When someone pushes a wide-open glass door, a hooked plate under its lower edge meets a fixed peg. This part, inside the door's hollow PVC rail, takes that plate's screws and passes the torque to the rail.

- 100 N at the handle, 567 from the hinge axis: 57 Nm about the vertical axis.
- Plate fixed by two M5 screws from below, 18 and 50 from the axis, on the axis's line. They reach 6 above the door's edge.
- Rail chamber: 29.5 wide, 12 on the outer side of the axis and 17.5 on the inner; floor 2.5 above the edge; walls 2 thick.
- A corner joint leaves 3.1 of height above the floor, from 9 inward of the axis.
- A lock bolt enters the rail 286 from the axis; stay 10 clear of it.
- Yearly: 20,000.

The screws are 32 apart, so 57 Nm puts 1.8 kN on each. PVC walls can't hold that at two points, so a steel bar takes the screws and spreads the load.

Its length matters most. The pressure on the chamber's walls peaks at about 6M/L²: 12 N/mm for 170 mm, but 95 N/mm for 60 mm. The bar is 29.2 wide, 0.3 less than the chamber, so it bears on both walls almost at once.

Height allows 3 mm. That gives an M5 thread nearly four turns, and 118 MPa of bearing at each screw. Even if the full 57 Nm bent the bar at a hole, the stress would be about 140 MPa, so S355 has ample reserve.

It is a flat blank with 3 mm corners, drilled and tapped in a jig, then zinc plated. The holes are off the bar's centre line by 2.75 mm, as the hinge axis is in the chamber.

The model, in CadQuery:

```python
"""Stop bar. The origin is on the hinge axis, at the chamber's floor, 2.5 above the door's edge.

x runs along the rail toward the door's hinged side, y toward the cabinet when the door is shut.
"""

import cadquery as cq

SHEET = 0.5
DOOR_IN = -9
DOOR_OUT = -43
PIVOT = (286, -28.5)
STOP_SCREWS = (-18, -50)
STOP_BAR = (170, 29.2, 3)

BAR_END, BAR_Y = -9.5, (DOOR_OUT + SHEET + DOOR_IN) / 2 - PIVOT[1]

screw_holes = (
    cq.Workplane("XY")
    .pushPoints([(x, 0) for x in STOP_SCREWS])
    .circle(5 / 2)  # M5
    .extrude(STOP_BAR[2])
)

bar = (
    cq.Workplane("XY", origin=(BAR_END - STOP_BAR[0] / 2, BAR_Y, 0))
    .box(*STOP_BAR, centered=(True, True, False))
    .edges("|Z")
    .fillet(3)
    .cut(screw_holes)
)

result = bar
```
